We need 400 spacers a year that hold a painted 2 mm aluminium cover to the steel frame of an indoor robot, with no screw showing outside. The cover's inner face stands 28 mm off the frame's outer face; the frame is 2 mm thick there and has a 6.5 mm hole on the spacer's axis, through which an M5 x 12 screw comes from inside. Each one carries a share of the cover's weight and of a 100 N push on it.

The screw has to come from inside, so the thread is blind and the far end is welded to the back of the cover. That calls for a weldable aluminium, and I take 6061 round bar, sawn to 28 mm.

The screw passes 2 mm of frame and engages 10 mm, twice its diameter, which suits a thread in aluminium. I tap 12 mm deep in a 16 mm hole, so the screw can't bottom. That leaves 12 mm of solid bar behind the cover for the weld.

A 14 mm diameter leaves 4.5 mm of wall round the thread and seats on the frame well outside the 6.5 mm hole. The hole's 0.75 mm of play all round takes up the scatter of the weld. A saw, a drill and a tap are all it needs.

The model, in OpenSCAD:

```openscad
// Band boss.

$fn = 96;

HALF = 270;  // from the robot's middle to the cover's outer face
BAND_T = 2;
BOSS_THREAD = [5, 4.2, 12, 16];  // size, core, thread depth, core depth
FRAME_HALF = 240;

BOSS_D = 14;
BOSS_L = HALF - BAND_T - FRAME_HALF;

eps = 0.01;

// A blind hole up from z = 0.
module bore(d, deep) {
    translate([0, 0, -eps])
        cylinder(d = d, h = deep + eps);
}

// A round spacer with a blind thread at z = 0.
module tapped_post(d, length, thread) {
    difference() {
        cylinder(d = d, h = length);
        bore(thread[0], thread[2]);
        bore(thread[1], thread[3]);
    }
}

tapped_post(BOSS_D, BOSS_L, BOSS_THREAD);
```
